Inside the rubber of a butterfly valve's disc sits a stiff core, which takes 16 kN of water pressure when shut and 90 N m from the stem. The rubber is 3 mm thick and brings the disc to 50 mm radius, with flat hub faces 46.9 mm above and below the centre. From above enters a driving stem, 18 mm round with its end cut to 13 mm along the disc and 15 across it; its tip lies 24 mm from the centre, and its bearing in the body is centred 56 mm from the centre. From below enters a fixed 18 mm pivot, its tip 27 mm from the centre, on which the disc turns in an 18 × 20 × 15 bush. The open disc should block little of the flow. We need 12,000 a year.

Ductile iron, grade 600-3, is sand cast to a web with two 30 mm hubs. Radius 47 and hub faces at 43.9 leave the 3 mm for rubber. The web tapers from 18 mm at the middle to 5 at the rim, because bending is greatest along the middle and a thin rim frees the flow.

With both stems taken as hinges, the upper one carries about 6.25 kN. The moment at the centre is 6.25 × 56 − 8 × 21 = 180 N m, and the web's modulus of about 1,750 mm³ gives roughly 105 MPa, well below yield.

The upper socket is broached to 13.1 × 15.1 over a 14 mm pilot. It is blind, so a 20 mm undercut, 4 mm high, lets the broach run out. The lower hub is bored 20 mm for the bush, down to a shoulder 28.4 from the centre. An 18.5 mm hole goes on to 25.5 and clears the pivot's tip by 1.5.

The part in CadQuery (millimetres):

```python
"""Disc core."""

from math import radians, tan
import cadquery as cq

CAST_R = 3
LEAD_ANGLE = 30  # lead-ins
DRILL_POINT = tan(radians(20))
COAT = 0.25  # epoxy, inside and out; the body is drawn bare
SEAT_D = 99.2
SEAT_FLAT = 46.5
BUSH_D = 20
BUSH_L = 15
STEM_HOLE = 18.5
BUSH_LEAD = 0.4
RUBBER, RUBBER_SHRINK = 3, 0.15  # bonded, it shrinks 5% in thickness
SQUEEZE = 0.5  # of the shrunk rubber in the coated seat
OVERSIZE = SQUEEZE + RUBBER_SHRINK - COAT  # of the mould over the bare seat
DISC_R, DISC_FLAT = SEAT_D / 2 + OVERSIZE, SEAT_FLAT + OVERSIZE
CORE_R, CORE_FLAT = DISC_R - RUBBER, DISC_FLAT - RUBBER
WEB_T, RIM_T = 18, 5
DISC_HUB_D = 30
DISC_HUB_END = 13.5
SOCKET_Z, SOCKET_PILOT, UNDERCUT_D, UNDERCUT_W = 23, 14, 20, 4  # the broach runs out into the undercut
DISC_BUSH_Z, PIVOT_HOLE_Z = CORE_FLAT - 0.5 - BUSH_L, 25.5
SQUARE_PLAY = 0.1
SQUARE_R = 1
DRIVE, SOCKET_MOUTH = (13, 15), 18  # the drive is oblong, so that a slot marked in the stem's top always lies in line with the disc


def drafted_box(length, z0, z1, reach):
    """Trims stock so that it has draft both ways from the parting plane y = 0."""
    half = (
        cq.Workplane("XZ")
        .center(0, (z0 + z1) / 2)
        .rect(length, z1 - z0)
        .extrude(reach, taper=1)
    )
    return half.union(half.mirror("XZ"))


def disc_web():
    """Half section of the core's web."""
    web, rim = WEB_T / 2, RIM_T / 2
    return (
        cq.Sketch()
        .polygon([(0, -web), (CORE_R, -rim), (CORE_R, rim), (0, web), (0, -web)])
        .vertices(">X")
        .fillet(2)
    )


def disc_hubs(top):
    """The core's two hubs."""
    radius, end_r = DISC_HUB_D / 2, 9
    return (
        cq.Workplane("XZ")
        .moveTo(0, DISC_HUB_END)
        .lineTo(radius - end_r, DISC_HUB_END)
        .tangentArcPoint((radius, DISC_HUB_END + end_r), relative=False)
        .lineTo(radius, top)
        .lineTo(0, top)
        .close()
        .moveTo(0, -top)
        .lineTo(radius, -top)
        .lineTo(radius, -DISC_HUB_END - end_r)
        .tangentArcPoint((radius - end_r, -DISC_HUB_END), relative=False)
        .lineTo(0, -DISC_HUB_END)
        .close()
        .revolve(360, (0, 0, 0), (0, 1, 0))
    )


def core_casting():
    return (
        cq.Workplane("XY")
        .placeSketch(disc_web())
        .revolve(360, (0, 0, 0), (0, 1, 0))
        .union(disc_hubs(CORE_R + 10))
        # the curves where the hubs run into the web
        .edges("not(%LINE or %CIRCLE)")
        .fillet(CAST_R)
        .intersect(drafted_box(3 * CORE_R, -CORE_R - 0.5, CORE_R + 0.5, DISC_HUB_D))
    )


def core_blank():
    return core_casting().intersect(cq.Workplane("XY").box(3 * CORE_R, 2 * DISC_HUB_D, 2 * CORE_FLAT))


drive = (
    cq.Sketch()
    .rect(DRIVE[0] + SQUARE_PLAY, DRIVE[1] + SQUARE_PLAY)
    .vertices()
    .fillet(SQUARE_R)
)

# undercut, with the drill point below it
undercut_end = SOCKET_Z - UNDERCUT_W
undercut = (
    cq.Workplane("XZ")
    .polyline([
        (0, SOCKET_Z),
        (UNDERCUT_D / 2, SOCKET_Z),
        (UNDERCUT_D / 2, undercut_end),
        (SOCKET_PILOT / 2, undercut_end),
        (0, undercut_end - SOCKET_PILOT / 2 * DRILL_POINT),
    ])
    .close()
    .revolve(360, (0, 0, 0), (0, 1, 0))
)

core = (
    core_blank()
    .faces(">Z")
    .workplane(origin=(0, 0, 0))
    .placeSketch(drive)
    .cutBlind(SOCKET_Z - CORE_FLAT)
    .faces(">Z")
    .workplane(origin=(0, 0, 0))
    .cskHole(SOCKET_PILOT, SOCKET_MOUTH, 90, depth=CORE_FLAT - SOCKET_Z)
    .cut(undercut)
    .faces("<Z")
    .workplane(origin=(0, 0, 0))
    .cboreHole(STEM_HOLE, BUSH_D, CORE_FLAT - DISC_BUSH_Z, depth=CORE_FLAT - PIVOT_HOLE_Z)
    .faces("<Z")
    .workplane(origin=(0, 0, 0))
    .cskHole(BUSH_D, BUSH_D + 2 * BUSH_LEAD, 2 * LEAD_ANGLE, depth=1)
)

result = core
```
